- Carries the upright elbow spindle of a hand-guided arm. Heights run from the lower bearing's outer face.
- Two taper roller bearings, 65 × 100 × 23 mm, with their outer faces at 0 and 188 mm.
- Shaft seal 80 × 100 × 10 mm above the upper bearing.
- A thin steel shield ring, clamped against the lower bearing's inner ring, closes that bearing from below.
- The spindle's flange turns above, its underside at 204 mm.
- Two 20 mm rib plates are welded round the outside, at 33 to 53 and 173 to 193 mm. Their outer edge has an 80 mm radius.
- The bearings need grease from outside, through an M6 nipple.
- Load: 4.3 kN m of bending from the forearm, at slow hand speed.
- 40 a year.

The bending becomes a pair of forces at the bearings. The cups' shoulders lie between them, so the slanting rollers' lines of pressure meet the axis near the outer faces, about 188 mm apart, and each bearing takes 4.3 / 0.188 = 23 kN. The ribs sit near both ends, so most of that passes almost straight into the welded block.

I turn the housing from S355 hollow bar, 140 mm outside and 200 mm long, which leaves 4 mm under the turning flange. That gives 20 mm of wall over the bearings and leaves 10 mm of rib around it. The middle is bored to 90 mm, so each bearing cup has a 5 mm shoulder.

The seal has the same 100 mm outside as the bearing, so one bore from the top serves both. The seats are bored after the ribs are welded on, since shrinkage would tilt them. The nipple's hole enters between the bearings. The space round the spindle there holds about 0.43 l and must be packed with grease at assembly; only then does grease from the nipple reach both.

CAD program (build123d, mm):

```python
"""Elbow housing."""

from build123d import *

PITCH = {4: 0.7, 5: 0.8, 6: 1, 8: 1.25, 10: 1.5, 12: 1.75, 16: 2, 20: 2.5}
CORE = {4: 3.3, 5: 4.2, 6: 5, 8: 6.8, 10: 8.5, 12: 10.2, 16: 14}
SEAT_FIT = 0.03
NIPPLE_FEED = 3  # the grease way behind a nipple
ELBOW_D, ELBOW_BORE, ELBOW_Z, ELBOW_L = 140, 90, -113, 200
ELBOW_BEARING = (65, 100, 23)
ELBOW_SEAL = (80, 100, 10)
RIGHT = Rot(90, 0, 0)
HANG = (Align.CENTER, Align.CENTER, Align.MAX)
CUT = Mode.SUBTRACT


def outline(*corners, plane=Plane.XY):
    """A polygon; a third number is that corner's radius."""
    points = [c[:2] for c in corners]
    clockwise = sum(a[0] * b[1] - a[1] * b[0] for a, b in zip(points, points[1:] + points[:1])) < 0
    with BuildSketch(plane) as sketch:
        Polygon(*(points[::-1] if clockwise else points), align=None)
        for x, y, *radius in corners:
            if radius:
                fillet(sketch.vertices().sort_by_distance((x, y, 0))[0], radius[0])
    return sketch.sketch


def half_section(*corners):
    """Half of a turned piece from (diameter, z) corners; a third number is that corner's chamfer."""
    points, spots = [], [Vector(c[0] / 2, c[1]) for c in corners]
    for k, (corner, spot) in enumerate(zip(corners, spots)):
        ends = [spot + (spots[(k + step) % len(spots)] - spot).normalized() * corner[2] for step in (-1, 1)] if len(corner) > 2 else [spot]
        points += [(p.X, p.Y) for p in ends]
    return outline(*points, plane=Plane.XZ)


def holes(mouths, d, depth):
    with Locations(*mouths):
        Cylinder(d / 2, depth, align=HANG, mode=CUT)


def tapped(mouths, d, depth):
    holes(mouths, d, depth)
    holes(mouths, CORE[d], depth + 3 * PITCH[d])


def bearing_housing(d, bore, length, bearing, seal):
    seat, width = bearing[1] - SEAT_FIT, bearing[2]
    top = length - seal[2] - 2 - width
    revolve(half_section((seat, 0, 1), (d, 0, 1), (d, length, 1), (seat, length, 1), (seat, top), (bore, top), (bore, width), (seat, width)), Axis.Z)


def grease_ways(mouths, wall):
    tapped(mouths, 6, 7)
    holes(mouths, NIPPLE_FEED, wall + 1)


ELBOW_NIPPLE = Pos(0, -ELBOW_D / 2, 0) * RIGHT

with BuildPart() as housing:
    bearing_housing(ELBOW_D, ELBOW_BORE, ELBOW_L, ELBOW_BEARING, ELBOW_SEAL)
    grease_ways([Pos(0, 0, -ELBOW_Z) * ELBOW_NIPPLE], (ELBOW_D - ELBOW_BORE) / 2)

result = housing.part
```
